- Job: keeps a square steel tube from losing its shape where it stands on its feet. The tube is the beam of a gantry, and its load hangs off one side.
- Tube: EN 10210 hollow section, 200 x 200 mm outside, 8 mm wall, inside corners 4 mm radius.
- Places: one flush with each tube end, one 290 mm in from each end.
- Load: up to 900 N m of twist passing into a foot.
- The end ones also carry a 10 mm end plate, held by four countersunk M8 x 20 screws on a 140 mm square about the tube's axis.
- The beam is a weldment in structural steel, stress relieved whole at 580 °C. No pocket may be sealed in the furnace.
- 400 a year, all alike if possible.

The tube is 184 mm inside, but I make the plate 181 mm square. It stands on the tube's floor, and the weld closes the 3 mm left above and the 1.5 mm at each side. Its corners have 18 mm radius, though the tube's are 4 mm.

The reason is that such a tube may be 1% under size: 198 mm outside and 182 mm inside, and there a 183 mm plate is 1 mm too big to go in. Its corners may also be rounder, up to 24 mm radius outside and so about 16 mm inside, and there 8 mm corners foul. Its walls may be thicker than 8 mm as well, so the tubes are still measured inside, corners too, before the plates are cut. If one is narrower than 182 mm, the plates are made 1 mm smaller than the narrowest. If a corner is rounder than 18 mm, the plates' corners are made at least as round.

A tube 1% over size leaves 5 mm above. The fillet's leg is made longer by the gap it has to bridge. Flush with the tube's end there is no room for a fillet, and the end plate has to lie flat. So the end ones first get a 4 mm bevel ground along the outer side of their straight edges, and the weld fills bevel and gap and is ground flush. The weld runs along the plate's four straight edges and leaves the corners open. Each edge is 145 mm long and about 90 mm from the axis, so 900 N m puts only 900 000 / (4 x 145 x 90) = 17 N on each millimetre of weld.

Thickness is 10 mm: a 20 mm countersunk screw passes the 10 mm end plate and finds 10 mm of thread. The four M8 threads go right through, on the 140 mm square. The inner two plates don't need them, but one part for all four places is simpler to stock and can't be mixed up.

A 100 mm hole in the middle lets the pocket between two plates breathe in the furnace. It and the threads are centred on the tube, not on the plate, which sits 1.5 mm low. Upside down, the plate would hold the threads 3 mm too low for the end plate, so the laser also marks the edge that goes down.

It is a flat outline in mild steel S235, which welds well, so it is laser cut and then tapped.

The model, in CadQuery:

```python
"""Diaphragm. It is drawn lying: the origin is on the tube's axis, z runs along the tube, and y is up."""

import cadquery as cq

BEAM = 200
BEAM_WALL = 8
END_SQUARE = 140  # the end plate's screws
DIAPHRAGM_PLAY = 3  # it stands on the tube's floor, and the weld closes the gap; 1 is left in a tube 1% under size
DIAPHRAGM, DIAPHRAGM_T, DIAPHRAGM_R, DIAPHRAGM_HOLE = BEAM - 2 * BEAM_WALL - DIAPHRAGM_PLAY, 10, 18, 100  # the tube's inside corners may be as round as 16

plate = (
    cq.Workplane("XY", origin=(0, -DIAPHRAGM_PLAY / 2, 0))
    .rect(DIAPHRAGM, DIAPHRAGM)
    .extrude(DIAPHRAGM_T)
    .edges("|Z")
    .fillet(DIAPHRAGM_R)
    .faces(">Z")
    .workplane(origin=(0, 0, DIAPHRAGM_T))
    .hole(DIAPHRAGM_HOLE)
    .rarray(END_SQUARE, END_SQUARE, 2, 2)
    .hole(8)
)

result = plate
```
